Design the top piece of a table lamp's upright. People lift the whole lamp by it with a finger, 2.06 kg, and it also stops the arm's slider from coming off. The upright is a 12 mm tube with a flat end. An M10 x 1 nipple stands 8.5 mm out of it on the axis. The slider comes up from below with a bore that flares to 12.6 mm at its mouth. The finial is the first thing that people see and touch, so it needs soft edges and an aged-brass look. We build 20,000 lamps a year.

A ring is the plain answer to lifting with a finger. Mine is 35 mm across in 4.5 mm round section, so its opening is 26 mm wide. Four small lobes, 2.4 mm thick, decorate the inside of its top. The lifting finger bears on them with the lamp's 20 N, and square edges there would miss the soft edges asked for. So I round them by 0.8 mm on both faces.

I die cast it in zinc and plate it. The die parts in the plane of the ring, which frees ring and lobes without slides. Only the socket needs one, from below.

The foot is a bead of 17 mm, 4.5 mm high. It stands well proud of the 12 mm tube, so the slider's 12.6 mm mouth can't pass. Above it a 12.5 mm neck surrounds the thread with 1.25 mm of wall and runs into the ring. The thread is 10 mm deep, so the nipple's 8.5 mm goes in before it bottoms and the bead seats on the tube.

The model, in CadQuery:

```python
"""Finial."""

import cadquery as cq

THREAD_D = 10
THREAD_P = 1
DRILL_POINT = 0.6  # height of a 118 degree point over its radius
SOCKET_TAP = 10
BEAD_D, BEAD_H, SOCKET_D, SOCKET_H = 17, 4.5, 12.5, 15.5
RING_D, RING_WIRE, RING_Z = 35, 4.5, 28
SCALLOPS, SCALLOP_D, SCALLOP_R, SCALLOP_STEP, SCALLOP_T = 4, 4.6, 13, 29, 2.4
SCALLOP_EDGE = 0.8  # rounding on both faces, where the finger lifts


def turned(outline):
    """The solid that an outline of (radius, height, corner radius) sweeps about Z."""
    points = [point[:2] for point in outline]
    half = cq.Sketch().polygon(points + points[:1])
    for r, z, corner in [point for point in outline if len(point) == 3]:
        half = half.reset().vertices(cq.selectors.NearestToPointSelector((r, z, 0))).fillet(corner)
    return cq.Workplane("XZ").placeSketch(half.reset()).revolve(360, (0, 0, 0), (0, 1, 0))


def tapped(d, pitch, depth):
    """A blind tapped hole along +Z: the thread, 1.5 pitches of core hole and the drill's point."""
    core, bottom = (d - pitch) / 2, depth + 1.5 * pitch
    return turned([(0, 0), (d / 2, 0), (d / 2, depth), (core, depth), (core, bottom), (0, bottom + DRILL_POINT * core)])


machined = True

finial = turned([(0, 0), (BEAD_D / 2, 0, 1.8), (BEAD_D / 2, BEAD_H, 1.8), (SOCKET_D / 2, BEAD_H, 0.4), (SOCKET_D / 2, SOCKET_H, 0.5), (0, SOCKET_H + 0.3)])

# the ring's wire starts and ends inside the socket
ring = (
    cq.Workplane(cq.Plane(origin=(0, 0, RING_Z), xDir=(0, 0, -1), normal=(1, 0, 0)))
    .moveTo((RING_D - RING_WIRE) / 2, 0)
    .circle(RING_WIRE / 2)
    .revolve(360, (0, 0, 0), (0, 1, 0))
)

# lobes under the top of the ring: rounded discs, rooted in its wire
lobes = (
    cq.Workplane("XZ", origin=(0, SCALLOP_T / 2, RING_Z))
    .polarArray(SCALLOP_R, 90 - SCALLOP_STEP * (SCALLOPS - 1) / 2, SCALLOP_STEP * (SCALLOPS - 1), SCALLOPS)
    .circle(SCALLOP_D / 2)
    .extrude(SCALLOP_T)
    .edges("%CIRCLE")
    .fillet(SCALLOP_EDGE)
)

finial = finial.union(ring).union(lobes)
if machined:
    finial = finial.cut(tapped(THREAD_D, THREAD_P, SOCKET_TAP))

result = finial
```
